A robot link swings between two cheeks. One cheek holds the drive; this part supports the link at the other and lets the cable harness through the joint. It serves shoulder and elbow alike, so 2,000 a year.

z = 0 is the cheek's outer machined face, positive outward. The cheek has a Ø70 bore, ends inside at z = -13, and has six M4 threads on a 79 mm circle, first at 30°. In the link sit a 6812 bearing (60 × 78 × 10) from z = -34 to -24 and a lip seal for a 65 mm shaft from z = -23 to -15.

The 16 mm harness bends at 22 mm radius as it passes. Radial load is up to 4.5 kN when the base axis starts at peak torque. The drive side alone must locate the link along the axis. The part goes in last, from outside, and water must not follow it.

The harness sets the size, not the load. A 50 mm bore gives it room to turn, and leaves a 5 mm wall under the bearing. With 4.5 kN at the bearing's middle, 16 mm from the cheek, the bending stress there is about 4 MPa.

A lip seal runs on this part where coolant reaches it, so I turn it from stainless 420, harden it, and grind journal, seal land and pilot in one holding. That keeps all three in line.

The diameters step up outward, 60, 65, 70 and 88 mm, so it slides in from outside through everything it serves. The journal is a sliding fit and 10.5 mm long for a 10 mm bearing. That leaves 0.5 mm before the shoulder touches, so the hub never pushes the link sideways. A 5 mm flange takes the six M4, and an O-ring groove in the pilot closes the cheek's bore.

CAD program (CadQuery, mm):

```python
"""Support hub."""

import cadquery as cq

SHOULDER_IN = 54
SLIDE = 0.04
BEARING_FIT = 0.01
O_RING_GROOVE, O_RING_WIDTH = 0.75, 1.5  # for a cord of 1
WEB_Y = 67
HUB_FLANGE, HUB_PILOT, HUB_BORE = 88, 70, 50  # the support hubs of J2 and J3
SUPPORT_BEARING, SUPPORT_SEAL, SUPPORT_Y = (60, 78, 10), (65, 80, 8), 33  # 6812; bore, outside, width

HUB_GRIP = 5
SCREW_PCD, SCREW_COUNT, SCREW_CLEAR = 79, 6, 4.5  # M4
EDGE = 1

HUB_END, HUB_SHOULDER = SUPPORT_Y - WEB_Y, SUPPORT_Y + SUPPORT_BEARING[2] + 0.5 - WEB_Y


def step(d, z0, z1):
    """A length of the hub, with its lower edge chamfered."""
    return cq.Workplane("XY", origin=(0, 0, z0)).circle(d / 2).extrude(z1 - z0).faces("<Z").edges().chamfer(EDGE)


def pilot_groove(d, z, depth=O_RING_GROOVE, width=O_RING_WIDTH):
    """For an O-ring or a circlip at z, round a pilot that enters a bore of d."""
    return cq.Workplane("XY", origin=(0, 0, z)).circle(d / 2 + 1).circle(d / 2 - depth).extrude(width / 2, both=True)


hub = (
    step(SUPPORT_BEARING[0] - 2 * BEARING_FIT, HUB_END, HUB_SHOULDER)
    .union(step(SUPPORT_SEAL[0], HUB_SHOULDER, SHOULDER_IN - WEB_Y))
    .union(step(HUB_PILOT - SLIDE, SHOULDER_IN - WEB_Y, 0))
    .union(step(HUB_FLANGE, 0, HUB_GRIP))
)

# the bore, and the edges of both ends
hub = hub.faces(">Z").workplane().hole(HUB_BORE)
hub = hub.faces(">Z").edges().chamfer(EDGE)
hub = hub.faces("<Z").edges(cq.selectors.RadiusNthSelector(0)).chamfer(EDGE)

hub = hub.cut(pilot_groove(HUB_PILOT, -4))

result = (
    hub.faces(">Z").workplane()
    .polarArray(SCREW_PCD / 2, 30, 360, SCREW_COUNT)
    .hole(SCREW_CLEAR)
)
```
